Vacuum at -60 kPa has to pass from a still hose into a slowly turning hollow shaft. Datum is the shaft's end face. From it a ground spigot, 30 mm across and 42 mm long, stands out, with a 16 mm bore. It turns 191 degrees to and fro at 12 degrees a second and may run slightly out of true.

Four screw heads turn with the shaft. They stand 10 mm out of the end face and come within 57.5 mm of the axis. A fixed steel plate lies above, its underside 56.5 mm over the axis, with a 12 mm hole 26 mm out from the datum. It may stop your part from turning but must not force it sideways.

The hose is a 12 mm tube on a G3/8 fitting and leaves backwards, 40 degrees above level. Workshop air, some oil mist. One per machine, 20 a year.

The spigot may run out of true, so the body floats on it, and one loose screw keeps it from turning and from being drawn onto the shaft. Acetal slides on ground steel without grease, and a body turned from rod needs no bushes.

The bore is 30.2 mm and 60 mm deep. Two 30 x 3 O-rings sit in grooves of 35 mm. That leaves 2.5 mm for a 3 mm cord, a squeeze of 17%.

The body starts 2 mm off the shaft's face, so the spigot ends 40 mm inside. The G3/8 port enters at 52 mm, beyond the spigot, where the air has a free way. The round falls away 0.9 mm under the fitting's 20 mm hexagon and would give it no flat to seal on, so the port has a spot face 24 mm across and 1.5 mm deep; that leaves 10.5 mm of thread.

At 112 mm across, the body clears the turning screw heads by 1.5 mm and still reaches up to the fixed plate. A milled flat, 53 mm over the axis, leaves 3.5 mm to it. An M8 thread in the flat takes a 10 mm shoulder screw, which stands loose in the 12 mm hole. The vacuum pushes the body toward the shaft with 0.06 N/mm² x 707 mm² = 42 N, and it slides in 1 mm until the screw meets the edge of the hole. Held there, some 59 mm off the axis, it leans on the spigot with about 70 N at the bore's mouth and as much near the spigot's tip, some 36 mm further in, which is little for acetal at 3 mm a second.

The model, in FreeCAD:

```python
"""Union body. Only the turning spigot centres it; its screw stands loose in the fixed plate (the stay).

z = 0 is the body's inner end, 2 mm off the shaft's end face; z points away from the shaft, y up.
"""

import math
import FreeCAD as App
import Part
from FreeCAD import Vector

M8 = (8, 1.25, 6.8)
G38 = (16.66, 1.337, 15.25)
RIVET_HEAD = 1
TUBE_D = 120
LOWER_Z = 125
LOWER_UNDER = LOWER_Z - TUBE_D / 2
UNION_D = 112
UNION_L = 68
UNION_BORE, UNION_DEEP, UNION_PORT_AT, UNION_PORT_ANGLE, UNION_SCREW_AT = 30.2, 60, 52, 140, 24
UNION_SPOT_FACE = (24, 1.5)  # across and deep; the port's fitting seals on it
ORING_GROOVE = (35, 4)
ORING_AT = (12, 26)
UNDER_SEAT = LOWER_UNDER - RIVET_HEAD
COVER_T = 1.5
STAY_T = 6
STAY_Z = UNDER_SEAT - COVER_T - STAY_T
UNION_FLAT = STAY_Z - 3.5


def hole(at, along, d, depth):
    """A drilled hole, depth to its shoulder."""
    return {"at": Vector(at), "along": Vector(along), "d": d, "depth": depth}


def tapped(at, along, thread, deep, drilled=None):
    """A tapped hole; without a drilled depth it goes through a wall that is deep thick."""
    major, pitch, core = thread
    through = deep + 2 * pitch
    return {**hole(at, along, core, drilled or through + 2 * pitch), "tap": major, "pitch": pitch, "tap_depth": deep if drilled else through}


def polar(r, angle, at=(0, 0)):
    return (at[0] + r * math.cos(math.radians(angle)), at[1] + r * math.sin(math.radians(angle)))


NY = Vector(0, -1, 0)


def drill(shape, holes):
    for h in holes:
        at, along = h["at"], h["along"]
        shape = shape.cut(Part.makeCylinder(h["d"] / 2, h["depth"], at, along))
        shape = shape.cut(Part.makeCone(h["d"] / 2, 0, 0.3 * h["d"], at + along * h["depth"], along))
        if "tap" in h:
            shape = shape.cut(Part.makeCylinder(h["tap"] / 2, h["tap_depth"], at, along))
    return shape


UNION_PORT = Vector(*polar(UNION_D / 2, UNION_PORT_ANGLE), UNION_PORT_AT)
UNION_PORT_WAY = Vector(*polar(1, UNION_PORT_ANGLE), 0)
UNION_PORT_HOLES = [tapped(UNION_PORT, UNION_PORT_WAY * -1, G38, 12, 46)]
UNION_SCREW_HOLE = tapped(Vector(0, UNION_FLAT, UNION_SCREW_AT), NY, M8, 20, 25)

groove, wide = ORING_GROOVE
union = Part.makeCylinder(UNION_D / 2, UNION_L - 3)
union = union.fuse(Part.makeCone(UNION_D / 2, UNION_D / 2 - 3, 3, Vector(0, 0, UNION_L - 3)))
union = union.cut(Part.makeCylinder(UNION_BORE / 2, UNION_DEEP))
union = union.cut(Part.makeCone(UNION_BORE / 2 + 1, UNION_BORE / 2, 1))
for z in ORING_AT:
    union = union.cut(Part.makeCylinder(groove / 2, wide, Vector(0, 0, z - wide / 2)))
union = union.cut(Part.makeBox(2 * UNION_D, UNION_D - UNION_FLAT, UNION_L, Vector(-UNION_D, UNION_FLAT, 0)))
spot_face = UNION_PORT - UNION_PORT_WAY * UNION_SPOT_FACE[1]
union = union.cut(Part.makeCylinder(UNION_SPOT_FACE[0] / 2, 2 * UNION_SPOT_FACE[1], spot_face, UNION_PORT_WAY))  # from the spot face's floor outward
union = drill(union, [*UNION_PORT_HOLES, UNION_SCREW_HOLE])

result = union.removeSplitter()
Part.show(result)
```
